- Closes the electrical box across a mower's tail, and carries three controls.
- Datum: the middle of the opening, seen from behind; x right, y up.
- Box: 300 × 142 mm outside, with a flange 17 mm wide all round, its corners cut off.
- Ten M4 threaded posts stand 2 mm proud of the flange: at x 0 and ±95, y ±81; and at x ±160, y ±45. They stop the lid.
- A 3 mm foam gasket between, squeezed to 2, presses back with about 0.05 MPa.
- Charging socket, battery meter and start button, each a 22 mm panel unit, at x −105, 0 and 105, y 30.
- Room: the body's cut-out is 362 wide and ends at y 90; the deck lies at y −89.
- Rain and a garden hose. 300 a year.

A flat lid seals best on a flat flange, so it has no folds: 2 mm DC01, laser cut and powder coated.

The thickness follows from the gasket. Over the flange's 17 mm the foam pushes with 0.85 N/mm, and the longest gap between screws is 95 mm. Even a loose strip of 2 mm steel, 17 wide, bows less than 0.4 mm there, against 1 mm of squeeze, so the seal stays closed. The posts stop the lid, and nobody can crush the foam by overtightening.

The outline, 334 × 176 mm, follows the flange's outer edge, with corners cut by 16 mm and rounded. It passes the body's cut-out with 14 mm on each side and 2 at the top.

Ten holes of 4.5 mm take the M4 screws into the posts. Three of 22.5 mm take the panel units, which bring their own nuts. These three lie in the upper half, clear of the screws.

CAD program (OpenSCAD, mm):

```openscad
// Bay lid.

$fn = 96;

BAY_W = 300;
BAY_L = 142;
BAY_T = 2;
BAY_FLANGE = 17;
BAY_CORNER = 16;
LID_SCREW_OUT = 10;
LID_SCREW_X = [-95, 0, 95];
LID_SCREW_Y = [-45, 45];
PANEL_HOLE = 22.5;
SOCKET_AT = [-105, 30];
METER_AT = [0, 30];
START_AT = [105, 30];
CLEAR_4 = 4.5;  // clearance holes
SIDES = [-1, 1];
LID_HOLES = [
    for (x = LID_SCREW_X, s = SIDES) [x, s * (BAY_L / 2 + LID_SCREW_OUT)],
    for (y = LID_SCREW_Y, s = SIDES) [s * (BAY_W / 2 + LID_SCREW_OUT), y]
];
eps = 0.01;

// A polygon with rounded corners.
module outline(corners, radius) {
    offset(r = radius) offset(delta = -radius) polygon(corners);
}

// The right half of an outline and its mirror image.
function both_sides(corners) = [
    each corners,
    for (i = [len(corners) - 1 : -1 : 0]) [-corners[i][0], corners[i][1]]
];

// Round holes through a sheet that lies on the XY plane.
module pierce(d, centres, t) {
    for (p = centres)
        translate([p[0], p[1], -eps]) cylinder(d = d, h = t + 2 * eps);
}

// The outline and holes that the lid and its gasket share.
module lid_blank(t, hole) {
    x = BAY_W / 2 + BAY_FLANGE;
    y = BAY_L / 2 + BAY_FLANGE;
    cut = BAY_CORNER;
    difference() {
        linear_extrude(t)
            outline(both_sides([[x - cut, -y], [x, cut - y], [x, y - cut], [x - cut, y]]), radius = 4);
        pierce(hole, LID_HOLES, t);
    }
}

module lid() {
    difference() {
        lid_blank(BAY_T, CLEAR_4);
        pierce(PANEL_HOLE, [SOCKET_AT, METER_AT, START_AT], BAY_T);
    }
}

lid();
```
